Fixed axle for the free-running front wheel of an outdoor robot, 100 a year.

- It stands between two fork plates whose inner faces are 86.48 mm apart. Each is 4.76 mm thick with a 9 mm hole for an M8 x 20 screw from outside.
- Two 6001 bearings (bore 12, 8 wide) sit at the ends of a 56 mm hub in the middle. Their inner rings, a sleeve and two spacers slide over the axle and are clamped by the same screws.
- Load: 300 N upright together with 390 N fore and aft.
- The bearings must slide on by hand, and come off again after years in wet grass.

The two loads combine to 492 N, so each end takes 246 N. From fork plate to bearing centre is 19 mm, which makes 4.7 N m. The screw's hole hollows the axle there, and a 12 mm bar with an 8 mm bore still sees only 35 MPa. Strength is no issue, so I choose 303 for clean turning and for its resistance to rust, which would lock the bearings on.

The axle is a plain bar without shoulders, since sleeve and spacers place the bearings. It is ground to 11.99 mm, so the inner rings slide but don't rattle. It is 85.9 mm long, 0.58 mm less than the gap between the plates. Spacers, inner rings and sleeve add up to the full 86.48 mm, but each bearing may be 0.12 mm narrow, so the stack can end up 0.24 mm short: with an axle as long as the gap, the screws would then draw the fork against the axle's ends and leave the inner rings loose. The shorter axle leaves another 0.34 mm for the tolerances of the turned lengths, so that the clamp always goes through the stack.

Both ends are tapped M8, 18 mm deep, and the screws use 15 mm of that. A 0.5 mm chamfer leads the bearings on.

The part in build123d (millimetres):

```python
"""Front axle."""

from build123d import *

ON = (Align.CENTER, Align.CENTER, Align.MIN)
PLATE = 4.76
FORK_HALF = 48
FORK_GAP = 2 * (FORK_HALF - PLATE)
AXLE_L = FORK_GAP - 0.58  # shorter than spacers, inner rings and sleeve, which take the screws' clamp even if the bearings are narrow
BEARINGS = {"6204": (20, 47, 14), "6004": (20, 42, 12), "6001": (12, 28, 8), "6000": (10, 26, 8)}
AXLE_TAP = 18


def outline(*corners):
    """A polygon; a corner's third number is its radius."""
    points = [c[:2] for c in corners]
    if sum(a[0] * b[1] - a[1] * b[0] for a, b in zip(points, points[1:] + points[:1])) < 0:
        points.reverse()
    with BuildSketch() as shape:
        Polygon(*points, align=None)
        for corner in corners:
            if len(corner) == 3:
                fillet(shape.vertices().sort_by_distance((*corner[:2], 0))[0], corner[2])
    return shape.sketch


def spun(*corners):
    """A body of revolution about Z from corners (radius, z)."""
    return revolve(Plane.XZ * outline(*corners), Axis.Z, mode=Mode.PRIVATE)


PITCH = {3: 0.5, 4: 0.7, 5: 0.8, 6: 1, 8: 1.25, 10: 1.5, 12: 1.75, 16: 2}


def tapped(d, depth, pitch=None, drilled=None):
    """A blind tapped hole from z = 0 up, with its drilling."""
    pitch = pitch or PITCH[d]
    core, drilled = (d - pitch) / 2, drilled or depth + 3 * pitch
    return spun((0, 0), (d / 2, 0), (d / 2, depth), (core, depth), (core, drilled), (0, drilled + 0.6 * core))


with BuildPart() as axle:
    Cylinder(BEARINGS["6001"][0] / 2 - 0.005, AXLE_L, align=ON)
    chamfer(axle.edges().filter_by(GeomType.CIRCLE), 0.5)
    add(tapped(8, AXLE_TAP), mode=Mode.SUBTRACT)
    with Locations(Location((0, 0, AXLE_L), (180, 0, 0))):
        add(tapped(8, AXLE_TAP), mode=Mode.SUBTRACT)

result = axle.part
```
